Two carriages on a cutting gantry are tied together by a stainless steel band, 45 mm wide and 0.15 mm thick. On each carriage the band is pressed against a flat steel block, 15 mm thick and 100 mm high, by a loose counterpart, which is the part wanted. Two M6 x 25 screws come through the block, 30 mm above and below the band's middle. Behind the band there is 40 mm of room to the beam. The grip must hold 1.7 kN along the band; in a crash it may slip. On one carriage the band's two ends meet in the grip. The band is reset with hand tools. The yearly need is 200.

Friction does the holding, so the jaw must be stiff and its screws well tightened. Two M6 screws give about 18 kN. With friction of 0.12 on both faces of the band that holds 4.3 kN, or about 2.2 kN for each end where two ends share the jaw. That is above the 1.7 kN asked.

The jaw is a plate 50 x 100 x 10 mm. The screws clear the 45 mm band, so they bend the jaw over it: about 169 N m on a section of 50 x 10² / 6 = 833 mm³, or 200 MPa. An 8 mm plate would reach 316 MPa and yield.

The holes are tapped in the jaw itself. The screws reach almost through its 10 mm, and no loose nuts are needed behind the band. It is laser cut from S235, drilled, tapped and zinc plated.

CAD program (OpenSCAD, mm):

```openscad
// Clamp jaw, lying flat with its band face on top: x runs along the band from the carriage's middle, y is the height from the band's middle.

$fn = 96;

clamp_x = [52, 150];
clamp_h = 100;
clamp_screws = [[125, -30], [125, 30]];
jaw_t = 10;
jaw_w = 50;
corner_r = 5;
screw_d = 6;
eps = 0.01;

module oblong(x0, x1, y0, y1, r) {
    translate([x0 + r, y0 + r])
        offset(r = r)
            square([x1 - x0 - 2 * r, y1 - y0 - 2 * r]);
}

// Holes down from the top face at z.
module drill(points, d, depth, z) {
    for (p = points)
        translate([p[0], p[1], z - depth - eps])
            cylinder(d = d, h = depth + 2 * eps);
}

difference() {
    linear_extrude(height = jaw_t)
        oblong(clamp_x[1] - jaw_w, clamp_x[1], -clamp_h / 2, clamp_h / 2, corner_r);
    drill(clamp_screws, screw_d, jaw_t, jaw_t);
}
```
